In a bicycle chain, pairs of these side plates tie one pin to the next. Measured from the plate's middle and its inner face, two hollow pins of 3.60 mm diameter stand at ±6.3 mm and end 0.8 mm out; their ends can be spread to 3.84 mm after assembly. The pins must neither turn in the plate nor let it be pushed off sideways. Each plate carries 1,250 N in hard pedalling and must hold 4,000 N. Its outside slides past the neighbouring sprocket in a shift, while its inside edge should help to catch a tooth. It works in rain and grit, should be light, and is needed 112 million times a year.

At 112 million a year this is a stamping: C45 strip, 0.75 mm thick, pierced, blanked, coined, hardened to about 50 HRC and nickel plated against rain.

The holes are 3.55 mm, 0.05 mm tight on the pins, so these can't turn. The outer third of each hole opens as a 60° funnel to 3.84 mm. The spread pin end fills it and locks the plate on, while standing only 0.05 mm proud.

The eyes are 8.4 mm high. Beside a hole, after bevel and funnel, 3.4 mm² is left: 4,000/3.4 = 1,180 MPa, against about 1,550 MPa for the steel. Between the eyes the plate narrows to 5.4 mm to save mass; that section is still slightly larger than the one at the hole.

The outside rim has a bevel 0.9 mm wide and 0.225 mm deep, to slide past the sprocket. Two scallops, 1 mm wide on the inside of the waist, give a tooth an edge to catch.

The part in OpenSCAD (millimetres):

```openscad
// Outer plate.

$fn = 96;

PITCH = 12.7;
PLATE_T = 0.75;  // precision strip, +-0.015
EYE_D = 8.4;
WAIST_R = 10;
BEVEL_DEPTH = 0.3 * PLATE_T;
OUTER_BEVEL = 0.9;  // slides past the next sprocket
SCALLOP_W = 1;  // inside the waist, picks up a tooth in a shift
SCALLOP_R = 4;
HOLE_D = 3.55;
FUNNEL_DEPTH = PLATE_T / 3;  // takes the spread end of the pin
FUNNEL_ANGLE = 60;  // included angle
FUNNEL_D = HOLE_D + 2 * FUNNEL_DEPTH * tan(FUNNEL_ANGLE / 2);
BARREL_BORE = 3.7;  // in the chain's inner links, which turn on the pins
PIN_D = HOLE_D + 0.05;  // tight in this plate, free in the inner links
PIN_SPAN = PITCH - (BARREL_BORE - PIN_D);
PIN_HOLES = [[-PIN_SPAN / 2, 0], [PIN_SPAN / 2, 0]];
eps = 0.01;

// From a plate's middle to the centre of its waist's arc.
function waist_y(waist_r) =
    sqrt(pow(waist_r + EYE_D / 2, 2) - pow(PITCH / 2, 2));

// Points from angle a0 up to, but without, a1.
function arc(centre, r, a0, a1) = [
    for (i = [0 : $fn - 1])
        let (a = a0 + (a1 - a0) * i / $fn)
        centre + r * [cos(a), sin(a)]
];

// Counterclockwise outline, moved inwards by inset.
function outline(waist_r, inset = 0) =
    let (
        y = waist_y(waist_r),
        eye_r = EYE_D / 2 - inset,
        r = waist_r + inset,
        // where the waist's arcs run into the eyes
        a = atan2(y, -PITCH / 2)
    )
    concat(
        arc([PITCH / 2, 0], eye_r, -a, a),
        arc([0, y], r, a - 180, -a),
        arc([-PITCH / 2, 0], eye_r, 180 - a, 180 + a),
        arc([0, -y], r, a, 180 - a)
    );

module bevelled_plate(waist_r, bevel) {
    edge = outline(waist_r);
    top = outline(waist_r, bevel);
    n = len(edge);
    polyhedron(
        points = concat(
            [for (p = edge) [p[0], p[1], 0]],
            [for (p = edge) [p[0], p[1], PLATE_T - BEVEL_DEPTH]],
            [for (p = top) [p[0], p[1], PLATE_T]]
        ),
        faces = concat(
            [[for (i = [0 : n - 1]) i]],
            [[for (i = [n - 1 : -1 : 0]) 2 * n + i]],
            [for (k = [0, n], i = [0 : n - 1])
                let (j = (i + 1) % n)
                [k + i, k + n + i, k + n + j, k + j]]
        )
    );
}

scallop_y = waist_y(WAIST_R) - WAIST_R - SCALLOP_W + SCALLOP_R;

module scallop() {
    translate([0, 0, -eps])
        cylinder(
            h = 2 * BEVEL_DEPTH + eps,
            r1 = SCALLOP_R + eps * SCALLOP_W / BEVEL_DEPTH,
            r2 = SCALLOP_R - 2 * SCALLOP_W
        );
}

module pin_hole() {
    translate([0, 0, -eps])
        cylinder(h = PLATE_T + 2 * eps, d = HOLE_D);
    translate([0, 0, PLATE_T - FUNNEL_DEPTH])
        cylinder(
            h = FUNNEL_DEPTH + eps,
            d1 = HOLE_D,
            d2 = FUNNEL_D + 2 * eps * tan(FUNNEL_ANGLE / 2)
        );
}

difference() {
    bevelled_plate(WAIST_R, OUTER_BEVEL);
    for (y = [scallop_y, -scallop_y])
        translate([0, y, 0]) scallop();
    for (p = PIN_HOLES)
        translate(p) pin_hole();
}
```
